Design the short wall that closes each cut-off corner of a jewelry box body, between a long wall and an end wall. There are four in a box, 12,000 a year.

From the middle of its outer face at the ledge it stands on (x along, y inwards, z up):

- the neighbours' outer faces meet it at x = ±25.9, at an inside angle of 135 degrees on both sides;
- the base's raised floor, 5 mm high, runs parallel to it at y = 12.3;
- the rim seats on it at z = 53, with a lip outside at y = −0.3.

A 51 x 50 mm mirror is bonded to the outer face, and gold paint shows in the seams beside it. Assume that a hand leaning on the lid could put all of its 100 N on this one wall. The eight walls are pulled together by a strap while their glue sets.

With 12,000 to make, this should be a piece that comes off a saw complete. It is a strip of 12 mm MDF ripped to 53 mm and cut with a 22.5 degree mitre at each end, 51.8 mm long outside and 41.9 mm inside. It has no holes and no rebates: the raised floor locates it below, with 0.3 mm of room, and the rim's lip above.

Strength doesn't decide the thickness. Even the whole 100 N on its 47 mm mean length gives 100 / (47 x 12) = 0.18 MPa. What the 12 mm does give is a mitre face 13 mm wide, enough glue area for the strap to draw the ring together squarely. The mitre angle matters more, because an error repeats round the ring and opens the last joint. MDF also gives a flat ground for the mirror and a surface that can be sealed and painted where the seams show.

The model, in OpenSCAD:

```openscad
// Corner wall.

$fn = 96;

CORNER = 39;                // cut off each corner at 45 degrees
MITRE = 22.5;
BAND = 10;                  // height of the three gold bands
PARTING_Z = 72;             // top of the rim
WALL = 12;
WALL_INSET = 4;             // the bands stand just proud of the glass
HOUSING = 2;                // the walls stand this deep in rim, lid frame and lid panel
FELT = 1;
CORNER_FACE = CORNER * sqrt(2);
WALL_Z = FELT + BAND;
RIM_Z = PARTING_Z - BAND;
WALL_HEIGHT = RIM_Z + HOUSING - WALL_Z;

function face_length(face, inset) = face - 2 * inset * tan(MITRE);

face = CORNER_FACE;
height = WALL_HEIGHT;

outer = face_length(face, WALL_INSET);
inner = face_length(face, WALL_INSET + WALL);

linear_extrude(height = height)
    polygon([
        [-outer / 2, 0],
        [outer / 2, 0],
        [inner / 2, WALL],
        [-inner / 2, WALL]
    ]);
```
